A clockwork figure holds up a small black boot, which a brush sweeps. The boot is built from a sole, a leg and this foot, which joins them to the figure's arm.

Heights are from the sole's underside, lengths from the middle of the sole:
- Sole: 0.9 mm thick, an oval of 24 × 11.8 mm. A lip on top, 0.5 mm high, is set in 1.25 mm from the edge.
- Leg: a hollow shell that starts at 7 mm. Its opening there runs from 11 mm behind to 6.9 mm ahead of the middle and is 10.1 mm wide.
- Arm: a 1.5 mm steel wire that comes straight down inside the leg, 2.5 mm behind the middle, and ends at 7.7 mm.

The boot must sit firmly on the wire while it is set by bending the arm, with up to 4 N sideways at the sole. It should be light and look like a shoe. 30,000 a year.

Everything the neighbours need can be moulded into one hollow polystyrene piece, which takes cement well and is light. It is open underneath, where the core comes out and the sole then closes it.

The wall is 0.9 mm. The instep falls back from 12 mm ahead at the bottom to 7.4 mm at the top, and on that slope a plain inset would leave a thinner wall, so I add up to 0.5 mm there.

A rim 1.2 mm high on top fits inside the leg with 0.1 mm of play and centres it for cementing.

The wire needs length to hold against tilting. A boss rises 8 mm into the leg, and its 1.6 mm hole takes 7.3 mm of wire with room for glue. The boss tapers by 1° from 3.9 mm, so it leaves the mould and keeps 1 mm of wall. At its foot 4 N makes 4 × 7 = 28 N·mm, about 5 MPa.

The model, in CadQuery:

```python
"""Boot foot. Open under the sole; its top carries the spigot for the leg and the boss for the arm wire."""

import math
import cadquery as cq

BOOT_WALL, BOOT_SOLE_T = 0.9, 0.9
FOOT_ROWS = [(BOOT_SOLE_T, -12, 12, 5.9), (3, -11.9, 11, 5.85), (5, -11.8, 9.2, 5.8), (7, -11.7, 7.4, 5.7)]
FOOT_CORE = [(0, 0), (0.28, 0.3), (0.56, 0.5), (0.84, 0.5)]  # share of its height, extra wall under the instep
BOOT_LEG_ROWS = [(7, -11.9, 7.8, 5.95), (12, -11.7, 6.7, 5.8), (18, -11.4, 5.6, 5.6), (25.5, -11.1, 4.5, 5.4)]
BOOT_WIRE_X, BOOT_BOSS_D, BOOT_BOSS_TOP, BOOT_SPIGOT = -2.5, 3.6, 15, 1.2
SOCKET_D, SOCKET_DEPTH = 1.6, 8  # for the arm wire; the hole here is 0.5 mm shallower
PLAY = 0.1


def along(rows, s):
    """The row at s, from 0 to 1, on a smooth curve through the rows."""
    k = min(int(s * (len(rows) - 1)), len(rows) - 2)
    t, b, c = s * (len(rows) - 1) - k, rows[k], rows[k + 1]
    a = rows[k - 1] if k else [2 * p - q for p, q in zip(b, c)]
    d = rows[k + 2] if k + 2 < len(rows) else [2 * q - p for p, q in zip(b, c)]
    return [q + t / 2 * (r - p + t * (2 * p - 5 * q + 4 * r - w + t * (3 * (q - r) + w - p))) for p, q, r, w in zip(a, b, c, d)]


def oval(angle, fullness):
    """A point on the unit oval: fullness 2 is a circle, more is squarer."""
    c, s = math.cos(angle), math.sin(angle)
    r = (abs(c) ** fullness + abs(s) ** fullness) ** (-1 / fullness)
    return r * c, r * s


def boot_ring(z, heel, toe, half_w, inset=0, fullness=2.2):
    """An oval outline at height z."""
    spots = [oval(math.tau * k / 24, fullness) for k in range(24)]
    points = [cq.Vector((heel + toe) / 2 + ((toe - heel) / 2 - inset) * s, -(half_w - inset) * c, z) for c, s in spots]
    edge = cq.Edge.makeSpline(points, periodic=True, parameters=[float(k) for k in range(25)])
    return cq.Wire.assembleEdges([edge])


def boot_spigot(z, play=0):
    """The outline on which the boot's leg sits over its foot: the leg's inside at the spigot's top."""
    share = BOOT_SPIGOT / (BOOT_LEG_ROWS[1][0] - BOOT_LEG_ROWS[0][0])
    return boot_ring(z, *along(BOOT_LEG_ROWS[:2], share)[1:], BOOT_WALL + play)


top = FOOT_ROWS[-1][0]
outside = [boot_ring(*row) for row in FOOT_ROWS]
inside = []
for s, instep in FOOT_CORE:
    z, heel, toe, half_w = along(FOOT_ROWS, s)
    inside.append(boot_ring(z, heel, toe - instep, half_w, BOOT_WALL))
spigot = cq.Solid.extrudeLinear(
    boot_spigot(top, PLAY), [boot_spigot(top, PLAY + BOOT_WALL)], cq.Vector(0, 0, BOOT_SPIGOT)
)
boss = (
    cq.Workplane("XY", origin=(BOOT_WIRE_X, 0, top))
    .circle(BOOT_BOSS_D / 2 + 0.15)
    .extrude(BOOT_BOSS_TOP - top, taper=1)
)
socket = (
    cq.Workplane("XY", origin=(BOOT_WIRE_X, 0, BOOT_BOSS_TOP))
    .circle(SOCKET_D / 2)
    .extrude(-(SOCKET_DEPTH - 0.5))
)

result = (
    cq.Workplane(obj=cq.Solid.makeLoft(outside))
    .cut(cq.Workplane(obj=cq.Solid.makeLoft(inside)))
    .union(cq.Workplane(obj=spigot))
    .union(boss)
    .cut(socket)
)
```
